A wide cardboard reel of empty tape hangs on one end of a driven spindle in a machine cabinet. We need 60 of these spindles a year. All positions are from the front face of the front bearing, positive toward the reel.

- Two ball bearings, 15 mm bore and 9 mm wide, at 0 to -9 and -26 to -35. The spindle must not shift endways in them.
- A slip coupling with an 8 mm clamp bore begins at -38 and passes up to 1 N m.
- A driver with a 15.5 mm bore sits fast from 0 to 21.5. It is pushed on from the reel's end.
- The reel, 15.3 mm hole and 3.3 kg full, lies from 21.5 to 209.5.
- A 3 mm disc and a 14 mm set collar, bored 15.2 and 15.1 mm, follow the reel. They come off by hand at each reel change.
- Dry indoor air.

Everything is round and on one axis, so this is a turned bar, 299.5 mm long, with its fits ground. I choose 303 stainless steel: it cuts well and needs no plating, which would upset the fits.

The full reel's 32 N acts 115.5 mm from the front bearing's face, 3.7 N m. On 15 mm diameter that is 11 MPa, so the reel's hole can set the size.

The bearing seat is 15.01 mm for a light press. The driver's seat is 15.54 mm, 0.04 mm over its bore, and only 21.5 mm long. Ahead of it the spindle is 15 mm, so the driver slides freely for 225 mm and grips only at the end. The driver, pressed home against the front bearing, keeps the spindle from shifting backwards.

Behind the rear bearing a groove, 14.3 mm across and 1.1 mm wide, takes a standard retaining ring. The last 15 mm is turned to 8 mm for the coupling; 1 N m there gives 10 MPa in shear.

The model, in OpenSCAD:

```openscad
// Supply spindle.

$fn = 96;

SKIN = 1.5;
BAY_D = 200;
SUPPLY_Y0 = 4;
SUPPLY_W = 188;
MOUNT_T = 12;
SPINDLE_D = 15;
BEARING_SPAN = 26;
DRIVER_SEAT = SPINDLE_D + 0.5;
DRIVER_L = BAY_D + SKIN + MOUNT_T - SUPPLY_Y0 - SUPPLY_W;
BEARING_6002 = [15, 32, 9];  // bore, outer diameter, width
TIGHT = 0.01;

// Total length of the first n steps.
function length_of(steps, n) = n == 0 ? 0 : length_of(steps, n - 1) + steps[n - 1][1];

// Revolves steps [diameter, length] about z, upward from start, with chamfered ends.
module turned(steps, start = 0, edge = 0) {
    profile = [
        for (i = [0 : len(steps) - 1], end = [0, 1])
            [steps[i][0] / 2, start + length_of(steps, i + end)]
    ];
    z = start + length_of(steps, len(steps));
    first = profile[0][0];
    last = profile[len(profile) - 1][0];

    rotate_extrude()
        polygon(concat(
            [[0, start], [first - edge, start], [first, start + edge]],
            [for (i = [1 : len(profile) - 2]) profile[i]],
            [[last, z - edge], [last - edge, z], [0, z]]
        ));
}

module reel_spindle(front) {
    seats = BEARING_SPAN + BEARING_6002[2];
    turned(
        concat(
            [[8, 15], [SPINDLE_D, 1.9], [14.3, 1.1], [SPINDLE_D + TIGHT, seats]],
            front
        ),
        start = -seats - 18,
        edge = 0.8
    );
}

module supply_spindle() {
    reel_spindle([[DRIVER_SEAT + 0.04, DRIVER_L], [SPINDLE_D, SUPPLY_W + 37]]);
}

supply_spindle();
```
